- Protects two 8 mm cable sleeves where they pass through the roll joint of a robot's forearm. The sleeves twist and rub as the forearm turns.
- Datum: the front face of the forearm hub, with which this part turns.
- Hub: 34 mm bore, 16 mm deep from that face; three M4 threads, 9 mm deep, on a 47 mm circle. Recesses for other screws begin 31 mm from the axis.
- Behind the hub, a reducer shaft of 36 mm bore and then a pulley of 35 mm bore spin at up to 3,000 rpm. The pulley ends 95.5 mm behind the face.
- The cables must never touch these spinning bores, nor meet a sharp edge.
- No grease or service at the joint. One per robot, 200 a year.

The spinning bores run the whole way to 95.5 mm, so the liner is one tube that reaches 102 mm behind the hub face and shields the cables past the pulley's end.

Its outside is 33 mm, 1 mm clear of the pulley all round. Only the part in the hub grows to 33.85 mm, a close sliding fit that centres the long free end. The 27 mm bore leaves 3 mm of wall and gives two 8 mm sleeves room to twist round each other. The bore's edge is rounded to a 2 mm radius at both ends, since a 0.5 mm chamfer would still leave corners for the sleeves to rub on as they bend out of the bore. The wall has room for it: with the 0.5 mm chamfer on the outside, 0.5 mm of flat remains at the rear end.

A flange 58 mm across and 4 mm thick takes the three M4 screws. At 29 mm radius it stays 2 mm inside the neighbouring screw recesses.

Acetal slides well on cable jackets without lubricant and would do little harm if it brushed the shaft. At 200 a year it is turned from rod, with no tooling.

The part in build123d (millimetres):

```python
"""Roll liner. The hub's front face, the datum, lies at z = 18; z points forward, away from the reducer."""

import math
from collections import namedtuple
from functools import cache
from build123d import *

CUT = Mode.SUBTRACT
Holes = namedtuple("Holes", "plane spots d depth kind pitch counterbore", defaults=("through", 0, None))
Metric = namedtuple("Metric", "pitch clearance head key counterbore")
METRIC = {3: Metric(0.5, 3.4, 5.5, 2.5, 6), 4: Metric(0.7, 4.5, 7, 3, 7.6), 5: Metric(0.8, 5.5, 8.5, 4, 10),
          6: Metric(1, 6.6, 10, 5, 11), 8: Metric(1.25, 9, 13, 6, 15), 10: Metric(1.5, 11, 16, 8, 18),
          12: Metric(1.75, 13.5, 18, 10, 20), 16: Metric(2, 18, 24, 14, 34)}


def level(z, x=0, y=0):
    return Plane((x, y, z), (1, 0, 0), (0, 0, 1))


def polar(radius, angle):
    return radius * math.cos(math.radians(angle)), radius * math.sin(math.radians(angle))


def ring(circle, count, start=0):
    return [polar(circle / 2, start + 360 * k / count) for k in range(count)]


def clear(plane, spots, m, depth, sunk=0):
    return Holes(plane, spots, METRIC[m].clearance, depth, counterbore=sunk and (METRIC[m].counterbore, sunk))


LEAD_IN = 0.5
TAP_RUN_OUT = 3  # pitches of core hole under a blind thread
HUB_T = 14
LINER_D, LINER_SCREWS = 34, ring(47, 3, 15)
MOUTH_R = 2  # of the bore's edge at both ends, where the cable sleeves bend and rub
ROLL_LINER = [(LINER_D - 1, -84, 2), (LINER_D - 0.15, 2, HUB_T + 4), (58, HUB_T + 4, HUB_T + 8)], [(27, -84, HUB_T + 8)]
ROLL_LINER_HOLES = clear(level(HUB_T + 8), LINER_SCREWS, 4, 4)


def outline(points, plane=Plane.XY):
    """A face through corners (x, y) or (x, y, corner radius)."""
    face = Face(Wire.make_polygon([p[:2] for p in points]))
    for x, y, radius in (p for p in points if len(p) > 2):
        face = face.fillet_2d(radius, [face.vertices().sort_by_distance((x, y, 0))[0]])
    return plane * face


def turned(profile, plane=Plane.XY, mode=Mode.ADD):
    """Revolves corners (radius, height) about the plane's normal."""
    revolve(plane.location * outline(profile, Plane.XZ), Axis(plane.origin, plane.z_dir), mode=mode)


def stepped(outside, inside=(), edge=LEAD_IN):
    """The profile of a turned piece from its steps (diameter, from, to), with a lead-in on each outer corner."""
    wall = [(d / 2, z) for d, *ends in outside for z in ends]
    wall += [(d / 2, z) for d, *ends in inside for z in ends][::-1] or [(0, wall[-1][1]), (0, wall[0][1])]
    profile = []
    for before, here, after in zip(wall[-1:] + wall, wall, wall[1:] + wall[:1]):
        a, b = Vector(here) - Vector(before), Vector(after) - Vector(here)
        if edge and here[0] and a.cross(b).Z > 0 and min(a.length, b.length) > 1.9 * edge:
            profile += [tuple(Vector(here) + way.normalized() * edge)[:2] for way in (-a, b)]
        else:
            profile.append(here)
    return profile


def disc(d, z0, z1, plane=Plane.XY, mode=Mode.ADD, spots=((0, 0),)):
    with Locations(*[plane.location * Pos(x, y, (z0 + z1) / 2) for x, y in spots]):
        Cylinder(d / 2, abs(z1 - z0), mode=mode)


def drill(*patterns):
    for h in patterns:
        disc(h.d, 0, -h.depth, h.plane, CUT, h.spots)
        if h.kind == "blind tap":
            disc(h.d - h.pitch, 0, -h.depth - TAP_RUN_OUT * h.pitch, h.plane, CUT, h.spots)
        if h.kind == "blind ream":
            r, floor = h.d / 2, -h.depth
            for x, y in h.spots:
                turned([(0, floor), (r, floor), (0, floor - 0.6 * r)], Plane(h.plane.location * Pos(x, y)), CUT)  # the drill's point
        if h.counterbore:
            disc(h.counterbore[0], 0, -h.counterbore[1], h.plane, CUT, h.spots)


@cache
def make_roll_liner():
    with BuildPart() as liner:
        outside, [(bore, rear, front)] = ROLL_LINER
        # the bore's two rounded corners take the place of the solid profile's two on the axis
        turned(stepped(outside)[:-2] + [(bore / 2, front, MOUTH_R), (bore / 2, rear, MOUTH_R)])
        drill(ROLL_LINER_HOLES)
    return liner.part


result = make_roll_liner()
```
